A round display housing, 45.5 mm across, needs a back that closes it and also stands it on a robot's circuit board. Taking the housing's axis at its rear face as datum, in mm: it has pilot holes for 2.2 tapping screws at radius 20.3, at 20, 160, 200 and 340°; the board's top lies 14.8 below the axis and its front edge 2.3 behind the rear face, with M2.5 inserts under it at (±13.5), 7.3 behind; a flat cable 13 wide folds out at the bottom, an 8-pole socket 15.3 wide sits at the middle, and a hook 12 wide comes down to 16.3 above the axis. A hand may push down on the housing with 50 N, 3.2 in front of the rear face; yearly need, 200.

The board's edge is only 2.3 mm behind the housing, and the plate hangs down past it, so the plate is 2 mm thick. The push then acts 4.2 mm in front of the plate's middle: 50 × 4.2 = 210 N mm. Two strips beside the window, each 8.6 mm wide at its screw hole, carry it at 18 MPa, even without help from the housing. PETG bears that.

It is printed with the plate on the bed and the feet rising, without support. The window is 21 mm wide and lets out both the socket's plug and the flat cable. The plate's top is cut off at 15.5 mm, 0.8 mm below the hook.

Each foot is 6.4 mm wide and 5.2 mm high and reaches 8.8 mm behind the plate, so that its upright screw hole lies over the insert. Chamfers ease the feet's rear edges.

The part in CadQuery (millimetres):

```python
"""Display bracket. Closes the bezel from behind, and stands on the main deck with two feet."""

import math
import cadquery as cq

ON = (True, False, False)
BOARD_T = 1.6
M25_CLEAR = 2.9
TAPPING_CLEAR = 2.6
CHASSIS_TOP = 67
DECK_Z = CHASSIS_TOP + BOARD_T
POD_Z, POD_FRONT = 83.4, -31.2
BEZEL_D = 45.5
BEZEL_LIP = 1.2
LCD_T = 1.6
LCD_TAIL_R = 20.3
PAD_SQUEEZED = 2
BEZEL_L = BEZEL_LIP + LCD_T + PAD_SQUEEZED + BOARD_T
BRACKET_T, BRACKET_WINDOW_W, BRACKET_WINDOW_TOP, BRACKET_TOP = 2, 21, 9, 15.5
POD_SCREW_R = 20.3
POD_SCREW_TURNS = (20, 160, 200, 340)
FOOT_X, FOOT_Y, FOOT_W, FOOT_L, FOOT_T = 13.5, -17.5, 6.4, 8.8, 5.2


def polar(radius, degrees):
    return radius * math.cos(math.radians(degrees)), radius * math.sin(math.radians(degrees))


sole = DECK_Z - POD_Z
window_l = BRACKET_WINDOW_TOP + LCD_TAIL_R + 3
window = (
    cq.Workplane("XY")
    .box(BRACKET_WINDOW_W, window_l, BRACKET_T, centered=ON)
    .translate((0, BRACKET_WINDOW_TOP - window_l, 0))
    .edges("|Z")
    .fillet(2)
    .intersect(cq.Workplane("XY").circle(LCD_TAIL_R).extrude(BRACKET_T))
)
# room for the cell cover's hook
hook_room = cq.Workplane("XY", origin=(0, BRACKET_TOP, 0)).box(BEZEL_D, BEZEL_D, BRACKET_T, centered=ON)
feet = (
    cq.Workplane("XY")
    .pushPoints([(-FOOT_X, sole), (FOOT_X, sole)])
    .box(FOOT_W, FOOT_T, BRACKET_T + FOOT_L, centered=ON)
)
foot_holes = (
    cq.Workplane("XZ", origin=(0, sole, 0))
    .pushPoints([(x, FOOT_Y - POD_FRONT - BEZEL_L) for x in (-FOOT_X, FOOT_X)])
    .circle(M25_CLEAR / 2)
    .extrude(-FOOT_T)
)
pod_holes = (
    cq.Workplane("XY")
    .pushPoints([polar(POD_SCREW_R, a) for a in POD_SCREW_TURNS])
    .circle(TAPPING_CLEAR / 2)
    .extrude(BRACKET_T)
)

result = (
    cq.Workplane("XY")
    .circle(BEZEL_D / 2)
    .extrude(BRACKET_T)
    .cut(window)
    .cut(hook_room)
    .union(feet)
    .faces(">Z")
    .edges("|Y")
    .chamfer(1.5)
    .cut(foot_holes)
    .cut(pod_holes)
)
```
